- This is the secondary winding of a current transformer in a circuit breaker. One copper bar, carrying up to 250 A at 50 Hz, passes once through the iron core.
- The winding has to give 0.1 A at 250 A. That current both measures the load and feeds the trip electronics, as there is no other supply.
- It sits on a moulded bobbin. The barrel is 23.2 x 11.2 mm outside with 1.2 mm corners, and 25 mm long between the flanges. Each flange is 42.8 x 30.8 mm and meets the barrel in a 0.6 mm radius.
- Two insulated leads are soldered to the winding and must not pull on its wire.
- It works for years inside a closed, warm case beside 660 V conductors.
- 18,000 are needed a year.

The ratio fixes the turns: 250 A / 0.1 A = 2,500 on a single-turn primary. I wind them in enamelled copper wire of 0.224 mm, straight onto the bobbin. At 0.1 A the wire carries 0.1 / 0.0394 = 2.5 A/mm².

The copper fills 2,500 x 0.0394 = 98.5 mm². I allow a winding 6.5 mm thick over the full 25 mm, or 162 mm², which leaves room for enamel and the gaps between round wires. The outside comes to 36.2 x 24.2 mm. The flanges stand 3.3 mm above it, so the outer turns cannot slip over them.

The inner edges are rounded 0.6 mm to follow the bobbin's corners. The outer corners grow to 7.7 mm, as layers do when they build up round a 1.2 mm corner.

The lead joints are taped down and then coated with the winding, so the tape and coat take any pull.

CAD program (FreeCAD, mm):

```python
"""Transformer coil."""

import FreeCAD as App
import Part
from FreeCAD import Vector

CORE_STACK = 20
CORE_LIMB = 8
CORE_WINDOW = 14
BOBBIN_T = 1.2
COIL_BUILD = 6.5
BOBBIN_HALF = CORE_WINDOW - 0.3

BOBBIN_BORE = (CORE_STACK + 0.4, CORE_LIMB + 0.4)


def round_core(build, r, half):
    """A block, half high each way, whose outline lies build outside the bobbin's bore."""
    w = BOBBIN_BORE[0] + 2 * build
    h = BOBBIN_BORE[1] + 2 * build
    block = Part.makeBox(w, h, 2 * half, Vector(-w / 2, -h / 2, -half))
    upright = [e for e in block.Edges if abs(e.CenterOfMass.z) < 1e-6]
    return block.makeFillet(r, upright)


coil = round_core(BOBBIN_T + 0.2 + COIL_BUILD, 1.2 + COIL_BUILD, BOBBIN_HALF - BOBBIN_T)
coil = coil.cut(round_core(BOBBIN_T + 0.2, 1.2, BOBBIN_HALF))

# the rims of the bore, at both ends
bore_x = BOBBIN_BORE[0] / 2 + BOBBIN_T + 0.2
bore_y = BOBBIN_BORE[1] / 2 + BOBBIN_T + 0.2
rims = [
    e
    for e in coil.Edges
    if abs(abs(e.CenterOfMass.z) - (BOBBIN_HALF - BOBBIN_T)) < 1e-4
    and abs(e.CenterOfMass.x) < bore_x + 0.01
    and abs(e.CenterOfMass.y) < bore_y + 0.01
]
coil = coil.makeFillet(BOBBIN_T / 2, rims)

result = coil
Part.show(result)
```
